- One of three folding blades on a rotor that turns anticlockwise seen from above.
- Datum: its pivot, a fixed 5 mm boss parallel to the motor shaft and 21 mm from it.
- The root lies between two flat washers 10 mm across, 3.2 mm apart. Under the lower one a rubber ring of 1 mm cord is squeezed to 0.8 mm: it gives way to a slightly thicker root, and keeps a folded blade in place.
- When folded about 90° either way, its neck comes to rest on a central core whose face is 5.7 mm from the pivot.
- The tip must stay within 180 mm of the shaft, to clear the body.
- Three blades together lift 7.4 N at 4,100 rpm in hover and 18 N at 6,400 rpm. The worst case is 22 N at 7,100 rpm.
- Flown in drizzle, knocked against grass and packing cases, and replaced often.
- 600 a year before spares; there is some money for tooling.

A twisted aerofoil that is wanted 600 times a year, and then again as a spare, pays for a mould. I choose nylon with 30% glass, which is stiff and takes knocks.

The root is a flat eye 11 mm across and 3.2 mm thick, with a 5.2 mm hole for free turning. From there the blade widens to a 32 mm chord 32 mm out, which is 30 mm seen from above, and tapers to 8.3 mm at the tip, 154 mm from the pivot or 175 mm from the shaft. Pitch falls from 20° at the widest chord to 8°, so the outer part advances about 155 mm a turn all along. Thickness, measured along the shaft, goes from 3 mm to 1.2 mm. The tail keeps 0.85 mm until its final taper, so that the mould fills. Square to its tilted faces that is only 0.77 mm at the widest chord, about the least that this nylon fills.

At the neck, 8 mm out and clear of the washers, a third of 22 N, acting about 99 mm from the pivot, bends the blade to 35 MPa. The outward pull of about 340 N adds 10 MPa there, and makes 18 MPa beside the pivot hole.

The model, in build123d:

```python
"""Blade CCW."""

import functools
import math
from build123d import *

PROP_R = 175
PIVOT_R = 21
EYE_R = 5.5
PIVOT_D = 5
PIVOT_PLAY = 0.1
ROOT_T = 3.2
THINNEST = 0.85  # along the shaft, or 0.77 square to the faces where the pitch is steepest; the mould fills little less, so the section keeps this as far as its tapered tail
BLADE_NECK = [(8, EYE_R, -EYE_R, 0, ROOT_T, ROOT_T), (13, 8.5, -7, 8, ROOT_T, 2), (20, 11, -11.5, 16, 3.1, 1.2), (32, 11, -19, 20, 3, THINNEST)]
BLADE_SPAN = [BLADE_NECK[-1], (70, 9.3, -15, 15, 2.4, THINNEST), (110, 7.3, -10.7, 11, 1.8, THINNEST), (151, 5.3, -6.4, 8, 1.4, THINNEST)]
BLADE_TIP = [BLADE_SPAN[-1], (PROP_R - PIVOT_R, 3.6, -4.6, 8, 1.2, THINNEST)]
SECTION = [(0.05, 0.5), (0.1, 0.72), (0.18, 0.91), (0.3, 1), (0.48, 0.86), (0.64, 0.6), (0.8, 0.28), (0.94, 0)]
CAMBER = 0.03


def chord_points(row, face):
    """The leading edge, the section's points on the upper face (1), the camber line (0) or the lower face (-1), and the trailing edge."""
    span, lead, trail, pitch, thick, edge = row
    (first, _), (last, _), blunt = SECTION[0], SECTION[-1], (edge / ROOT_T) ** 2  # the section is square at the root
    stations = [(f + blunt * ((f - first) / (last - first) - f), least + (thick - least) * swell) for f, swell in SECTION for least in [edge * max(blunt, f / last)]]
    points = []
    for f, high in [(0, 0), *stations, (1, 0)]:
        y, camber = lead + (trail - lead) * f, CAMBER * (lead - trail) * 4 * f * (1 - f) * (1 - blunt)
        points.append(Vector(span, y, y * math.tan(math.radians(pitch)) + camber + face * high / 2))
    return points


def aerofoil(row):
    (nose, *upper, tail), (_, *lower, _) = chord_points(row, 1), chord_points(row, -1)
    back, belly, ends = Edge.make_spline(upper), Edge.make_spline(lower), []
    for at, tip in enumerate((nose, tail)):
        reach = 4 / 3 * (tip - back @ at).Y
        beyond = [face @ at + (face % at) * reach / (face % at).Y for face in (belly, back)]
        ends.append(Edge.make_bezier(belly @ at, *beyond, back @ at) if abs(reach) > 1e-6 else Edge.make_line(belly @ at, back @ at))
    return Face(Wire([back, ends[1], belly, ends[0]]))


@functools.cache
def make_blade_ccw():
    with BuildPart() as blade:
        with BuildSketch():
            Circle(EYE_R)
            Rectangle(BLADE_NECK[0][0], 2 * EYE_R, align=(Align.MIN, Align.CENTER))
            Circle((PIVOT_D + 2 * PIVOT_PLAY) / 2, mode=Mode.SUBTRACT)
        extrude(amount=ROOT_T / 2, both=True)
        for rows in (BLADE_NECK, BLADE_SPAN, BLADE_TIP):
            loft([aerofoil(row) for row in rows])
    return blade.part


result = make_blade_ccw()
```
